- Three of these guide a robot's lifting head, which carries 1,000 kg up and down by 66 mm. Ball screws take the weight; these take the side push.
- Post: 30 mm, running in two flanged bronze bushes 30 x 38 x 30, flange 46 x 4, one pressed in from each end.
- Deck: 12 mm steel with a bore to suit, its seat faced 0.5 below the top.
- The upper bush's top face is the lower stop, 92 mm above the deck's top. The lower bush must not reach below the deck.
- A bearing cap's edge passes 48 mm from the post's axis, on the deck.
- Side push: at worst 1.3 kN on one post, 134 mm above the upper bush.
- 600 a year. Posts must stand parallel.

The side push acts far above the bushes, so I spread them as far as the stops allow. The housing runs from 7 mm below the deck's top to 88 above it. The bushes' middles are then 73 mm apart, and the upper one carries 1.3 x (134 + 15 + 73) / 73 = 4 kN, or 4.4 MPa on its 30 x 30 mm. The lower flange ends 11 mm down, still inside the 12 mm deck.

I turn it from 6061 aluminium, light and quick to cut. Both bush seats, the outer pilot and the flange's underside are finished in one chucking, so the post stands square to its seat.

The body is 50 mm outside and 38 inside, a 6 mm wall. An 80 mm flange, 10.5 thick, spreads the tilting load on the deck and clears the bearing cap by 8 mm. Four M6 screws on a 66 mm circle hold it, outside the body where a key reaches them.

The part in CadQuery (millimetres):

```python
"""Guide housing."""

import cadquery as cq

SPOT = 0.5
FLANGE_T = 10
GUIDE_BORE = 38
GUIDE_HOUSING_D, GUIDE_FLANGE_D, GUIDE_PCD, GUIDE_BELOW, GUIDE_ABOVE = 50, 80, 66, 7, 88
SLIP = 0.05
LEAD_IN = 0.5
CHAMFER = 1
CLEAR = {3: 3.4, 4: 4.5, 5: 5.5, 6: 6.6, 8: 9, 10: 11}


def cylinder(d, z0, z1):
    return cq.Workplane("XY", origin=(0, 0, z0)).circle(d / 2).extrude(z1 - z0)


spigot = cylinder(GUIDE_HOUSING_D - SLIP, -GUIDE_BELOW, FLANGE_T / 2).faces("<Z").edges().chamfer(CHAMFER)
flange = cylinder(GUIDE_FLANGE_D, -SPOT, FLANGE_T).edges("%CIRCLE").chamfer(LEAD_IN)
barrel = cylinder(GUIDE_HOUSING_D, FLANGE_T / 2, GUIDE_ABOVE).faces(">Z").edges().chamfer(LEAD_IN)

p = (
    flange.union(spigot)
    .union(barrel)
    .cut(cylinder(GUIDE_BORE, -GUIDE_BELOW - 1, GUIDE_ABOVE + 1))
    .edges("%CIRCLE")
    .edges(cq.selectors.RadiusNthSelector(0))
    .chamfer(LEAD_IN)
)

p = (
    p.copyWorkplane(cq.Workplane("XY", origin=(0, 0, FLANGE_T)))
    .polarArray(GUIDE_PCD / 2, 45, 360, 4)
    .hole(CLEAR[6])
)

result = p
```
